Behind the swinging front door of a drive tray sits a body that carries the door's hinge, stop and latch; any plastic in it must meet UL 94 V-0, and 200,000 are needed a year. Measured from the tray's centreline (x), front face (y) and pan's underside (z), which lies 0.5 above the foot of the 28 mm high door, it fits 105.9 of width between the shut door's back at y 2, which moves in another 1.6 at its free end, and a steel sheet at y 22 with screws at x/z 14.4/13.5, −12.6/13.5, 42.2/12.3 and −35/12.3, and with 1.9 holes through its 0.8 for two pegs, at 27.2/20.5 and −18/6.5. On the sheet's front, at x −43 to −27.7 and z 3 to 23, lies an earth plate 0.4 thick, which the door spring's rear leg must reach at x −34 to −30, z 17.2. The hinge pin, 1.95 thick with a knurled head of 2.2 that is pressed into the body's top wall, stands at x −39, y 7, with two door ears up to 2.4 thick at z 4.5 and 22.5, whose claws and heels reach out past the left end, a spring coil 4.4 across between them, and a stop at 35 degrees that sees about 200 N. A snap-in latch, 7.6 × 5.4, grips a 2 mm wall at x 44.5, z 20.3, and a 2.4 mm square light pipe rises at x 43, staked to the same wall by a 1.6 stud at z 6.5.

So many seats in one piece call for a moulding, here in PC-ABS V0. It is a shell open toward the door, with outer walls of 2.2, a back of 2 and ribs of 1.3, drafted so that the core draws forward. Slides core the hinge holes.

The 200 N at the stop shapes the left end. Its corner is bevelled at 35 degrees, so the open door lies flat on it. Each ear runs between the outer wall, thickened inward there, and a lug 2.2 thick, which brings the pin's supports close to the load.

A forked rib between the lugs cradles the spring's coil on the axis while the pin goes in. At the right, a bulkhead at y 7.5 to 9.5 gives the latch its 2 mm wall, and a slotted pad in front of it guides the light pipe. Two pegs at the rear locate the block on the sheet before the screws are driven.

The part in CadQuery (millimetres):

```python
"""Front block."""

import cadquery as cq
from math import cos, radians, sin, tan

WIDTH = 105.9
HEIGHT = 28
SIDE = WIDTH / 2
MID = 13.5  # middle height of door and block
DRAFT, PLAY = 1, 0.1
FIT = 2 * PLAY  # clearance across a moulded seat
T = 0.8
PAN_FRONT = 22
LEFT_FLANGE_X = -27.7
PEGS = [(27.2, 20.5), (-18, 6.5)]
PEG_D = 1.6
PLATE_SCREWS = [(14.4, MID), (-12.6, MID)]
FLANGE_SCREWS = [(42.2, 12.3), (-35, 12.3)]
DOOR_T = 1
WEB_T = 1
DOOR_BACK = DOOR_T + WEB_T
PIVOT_X, PIVOT_Y = -39, 7
OPEN = 35
HINGE_D = 2
EAR_OFF = 9
EAR_T = 2.4
LIGHT_X = 43
LATCH_X, LATCH_Z = 44.5, 20.3
LATCH_W = 7.6
LATCH_H = 5.4
BLOCK_Y, BLOCK_H, WALL, INNER_R, BEVEL_R = (3.6, PAN_FRONT), 26, 2.2, 1, 4
BACK_Y = PAN_FRONT - 2
BULKHEAD_Y, POCKET_X = (7.5, 9.5), 37  # the wall that the latch snaps into
RIB_T, RIB_Y, RIB_PITCH, RIBS = 1.3, 13, 13.5, 5
BOSS_Y = 13.5
BEARING_W = 5
LUG_X, LUG_OFF = (-50, -35.5), 6.2
CRADLE_W, CRADLE_Y = 8, 5.5  # a forked rib holds the spring's coil on the axis while the pin goes in
CLAW_SLOT = ((-49, -27.5), (21.5, 23.6))
SPRING_SLOT = ((-36, -28.5), (16, 18.2))
PLATE_SCREW, FLANGE_SCREW = (2.5, 8, 4.7, 2, 5.6), (2, 6, 3.8, 1.6, 4.8)
EARTH_T, EARTH_X, EARTH_Z, EARTH_PLAY = 0.4, (-43, LEFT_FLANGE_X), (3, 23), 0.3
PIPE_W = 2.4
CHEEK_Z = 10
STUD_Z = 6.5
STUD_D = 1.6
WIRE = 0.8
COIL_R = 1.8


def across(y, x=0, z=0):
    """A plane drawn in x and z, that looks toward the door."""
    return cq.Workplane("XZ", origin=(x, y, z))


def about(middle, width):
    return middle - width / 2, middle + width / 2


def span(u, v, y, taper=0, corner=0):
    """A block between limits in x, z and y, that narrows by the taper from the first y to the second."""
    plane = across(y[0], sum(u) / 2, sum(v) / 2)
    width, height = abs(u[1] - u[0]), abs(v[1] - v[0])
    if not taper:
        return plane.rect(width, height).extrude(y[0] - y[1])
    sections = []
    for inset in 0, abs(y[1] - y[0]) * tan(radians(taper)):
        section = cq.Sketch().rect(width - 2 * inset, height - 2 * inset)
        if corner:
            section = section.vertices().fillet(corner - inset)
        sections.append(section)
    start, end = sections
    return plane.placeSketch(start, end.moved(cq.Location((0, 0, y[0] - y[1])))).loft(ruled=True)


def cone(place, r, y, taper):
    """A round boss or core that narrows by the taper from the first y to the second."""
    end_r = r - abs(y[1] - y[0]) * tan(radians(taper))
    return across(y[0], *place).circle(r).workplane(offset=y[0] - y[1]).circle(end_r).loft(ruled=True)


def block_plan():
    """The block from above, with the bevel that the open door lies against."""
    a = radians(OPEN)
    knee = PIVOT_X - (PIVOT_Y - DOOR_BACK - (PIVOT_Y - BLOCK_Y[0]) * cos(a)) / sin(a)
    return (
        cq.Workplane("XY")
        .polyline([(knee, BLOCK_Y[0]), (SIDE, BLOCK_Y[0]), (SIDE, PAN_FRONT), (-SIDE, PAN_FRONT), (-SIDE, BLOCK_Y[0] + (knee + SIDE) * tan(a))])
        .close()
        .extrude(HEIGHT)
        .edges("|Z")
        .filter(lambda e: e.Center().x < 0 and e.Center().y < BACK_Y)
        .fillet(BEVEL_R)
    )


def block_hollow():
    """The room behind the door, open at the left for the claws and heels."""
    hollow = span((-WIDTH, SIDE - WALL), about(MID, BLOCK_H - 2 * WALL), (BLOCK_Y[0], BACK_Y), DRAFT, INNER_R)
    return hollow.cut(span((POCKET_X - WALL, WIDTH), about(MID, BLOCK_H), (BULKHEAD_Y[0], BACK_Y), -DRAFT))


front, rear = BLOCK_Y
block = span((-SIDE, SIDE), about(MID, BLOCK_H), BLOCK_Y, DRAFT).cut(block_hollow())

# Pocket behind the bulkhead
block = block.cut(span((POCKET_X, SIDE - WALL), about(MID, BLOCK_H - 2 * WALL), (rear, BULKHEAD_Y[1]), DRAFT / 2, INNER_R))

# Rails that the door's ears run on, and lugs inside the ears that share the loads of pin and stop
for s in 1, -1:
    rail_z = MID + s * (EAR_OFF + EAR_T / 2), MID + s * (BLOCK_H - WALL) / 2
    block = block.union(span(about(PIVOT_X, BEARING_W), rail_z, (front, BACK_Y), -DRAFT / 2))
    block = block.union(span(LUG_X, about(MID + s * LUG_OFF, WALL), (front, BACK_Y), -DRAFT / 2))

# Cradle of the spring's coil
block = block.union(span(about(PIVOT_X, CRADLE_W), about(MID, RIB_T), (BACK_Y, CRADLE_Y), DRAFT / 2))
coil_d = 2 * (COIL_R + PLAY) + WIRE
block = block.cut(
    cq.Workplane("XY", origin=(PIVOT_X, 0, MID)).slot2D(2 * PIVOT_Y + coil_d, coil_d, 90).extrude(RIB_T, both=True)
)

# Ribs, the pad that is slotted for the light pipe, and bosses
for i in range(RIBS):
    x = sum(x for x, _ in PLATE_SCREWS) / 2 + (i - (RIBS - 1) / 2) * RIB_PITCH
    block = block.union(span(about(x, RIB_T), about(MID, BLOCK_H - WALL), (BACK_Y, RIB_Y), DRAFT / 2))
block = block.union(
    span(
        about(LIGHT_X, PIPE_W + FIT + 2 * RIB_T),
        (MID - (BLOCK_H - WALL) / 2, CHEEK_Z),
        (BULKHEAD_Y[0], BULKHEAD_Y[0] - PIPE_W),
    )
)
for places, screw in (PLATE_SCREWS, PLATE_SCREW), (FLANGE_SCREWS[1:], FLANGE_SCREW):
    for place in places:
        block = block.union(cone(place, screw[4] / 2, (BOSS_Y, BACK_Y), -DRAFT))
block = block.union(cone(FLANGE_SCREWS[0], FLANGE_SCREW[4] / 2, (rear, BULKHEAD_Y[1]), -DRAFT))
block = block.cut(cone(FLANGE_SCREWS[0], FLANGE_SCREW[4] / 4, (BULKHEAD_Y[0], BOSS_Y), DRAFT))  # its root is cored out

# The rear: seat of the earth plate, slots, pegs and pilot holes
seat = [(low - EARTH_PLAY, high + EARTH_PLAY) for low, high in (EARTH_X, EARTH_Z)]
block = block.cut(span(*seat, (rear, rear - EARTH_T)))
for slot in CLAW_SLOT, SPRING_SLOT:
    block = block.cut(span(*slot, (rear, BACK_Y)))
block = block.union(across(rear).pushPoints(PEGS).circle(PEG_D / 2).extrude(-T))
for places, (d, _, head, pilot, _) in (PLATE_SCREWS, PLATE_SCREW), (FLANGE_SCREWS, FLANGE_SCREW):
    for place in places:
        block = block.cut(cone(place, (pilot + PLAY) / 2, (rear, BOSS_Y), DRAFT / 2))
    block = (
        block.copyWorkplane(cq.Workplane("ZX", origin=(0, rear + T, 0)))
        .pushPoints([(z, x) for x, z in places])
        .cskHole(pilot, head + 2 * FIT, 90, depth=d)
    )

# Cut-outs for the latch and for the light pipe's foot
block = block.cut(span(about(LATCH_X, LATCH_W + FIT), about(LATCH_Z, LATCH_H + FIT), BULKHEAD_Y))
block = block.cut(
    across(BULKHEAD_Y[1], LIGHT_X, STUD_Z).circle((STUD_D + FIT) / 2).extrude(BULKHEAD_Y[1] - BULKHEAD_Y[0])
)
block = block.cut(span(about(LIGHT_X, PIPE_W + FIT), (0, MID), (BULKHEAD_Y[0], 0)))

# The door's stop and hinge
block = block.cut(span((-WIDTH, PIVOT_X), (0, HEIGHT), (0, BACK_Y)).cut(block_plan()))
block = (
    block.copyWorkplane(cq.Workplane("XY", origin=(0, 0, HEIGHT)))
    .pushPoints([(PIVOT_X, PIVOT_Y)])
    .hole(HINGE_D)
)

result = block
```
